A quadcopter's body has two flat plates, each 2.5 mm thick, and this part holds their inner faces 50 mm apart at six places. Both plates have a 3.4 mm hole on the part's axis, and M3 x 8 screws come through from outside; a power lead passes with its surface 5 mm from that axis. A hard landing pulls or pushes along the part with about 170 N, outdoors in dry weather, and 360 are needed a year.

The length is given, so the diameter is the choice. I take 6 mm round 6061-T6 bar, sawn and then turned to an exact 50 mm, because the plates are only as parallel as these lengths are equal.

Each end has an M3 thread 6.5 mm deep in a hole drilled to 8 mm. The screw reaches 5.5 mm in, so it never bottoms. Around the thread 1.5 mm of wall remains, and 170 N over that 21 mm² ring is only 8 MPa. The surface stays 2 mm clear of the power lead. A thicker bar would bring no useful strength and would narrow that gap.

The model, in OpenSCAD:

```openscad
// Spacer.

$fn = 96;

PITCH = 0.5;  // ISO metric coarse, M3
GAP = 50;
SPACER_D = 6;
END_TAP = 6.5;  // depth of the M3 thread, in each end
END_DRILL = 8;  // depth of its drilled hole
END_TAPS = [[[0, 0, 0], [0, 0, 0]], [[0, 0, GAP], [180, 0, 0]]];  // mouth, rotation
eps = 0.01;

// Blind thread from its mouth up, with the drilled core beyond.
module tapped(size, pitch, tap, drill) {
    translate([0, 0, -eps])
        cylinder(d = size, h = tap + eps);
    cylinder(d = size - pitch, h = drill);
}

difference() {
    cylinder(d = SPACER_D, h = GAP);
    for (hole = END_TAPS)
        translate(hole[0])
            rotate(hole[1])
                tapped(3, PITCH, END_TAP, END_DRILL);
}
```
